A slip clutch sits on the motor shaft of each robot wrist joint. It needs plates that turn with the shaft and pass a spring's force on to two friction pads. Three are used per clutch: one under the spring, one between spring and first pad, and one between second pad and retaining ring.

The shaft is Ø18 there, with two flats 16.6 mm across, and ends below in a Ø19 shoulder. The pads are Ø18.3 inside and Ø25 outside. The wave spring presses with 85 N on a few crests. The clutch slips at 0.55 N m at most, half of it at each pad. The plates must slide freely along the shaft. It is dry in there, and nothing may flake off onto the pads. That makes 5,400 a year.

One shape can do all three jobs, so there is nothing to mix up in assembly. It is a Ø25 disc, as large as the pads, with an eye that copies the shaft: Ø18.2 with flats 16.8 mm apart. The 0.2 mm of play lets it slide.

The flats carry the torque easily. At 0.28 N m a plate bears with about 0.28 / (2 × 0.0035) = 40 N on each of two corners. They also help the lowest plate, which rests mainly on the wider parts of the shoulder beside them.

Thickness follows from the spring. Its crests press at a few points, and the plate has to spread that over the pad, so I use 1.5 mm and not thin shim.

Bare 304 needs no plating that could wear off onto the pads. The plate is flat, so laser cutting gives it its whole shape. It must then be deburred on both faces, eye included, because a burr left by the laser could score a pad or break off onto it.

The part in CadQuery (millimetres):

```python
"""Small preload plate."""

import cadquery as cq

PRELOAD = 1.5


class Small:
    """The module of J4, J5 and J6."""

    r = 42.5
    bearing = (10, 13.5, 4)
    flats = 16.6
    guide_r = 17.5


j = Small
j.tail_r = j.bearing[0] - 1  # of the motor shaft under clutch and code ring
j.clutch_r = j.guide_r - 5

eye = (
    cq.Workplane("XY")
    .circle(j.tail_r + 0.1)
    .extrude(PRELOAD)
    .intersect(cq.Workplane("XY").rect(j.flats + 0.2, 2 * j.r).extrude(PRELOAD))
)
piece = cq.Workplane("XY").circle(j.clutch_r).extrude(PRELOAD).cut(eye)

result = piece
```
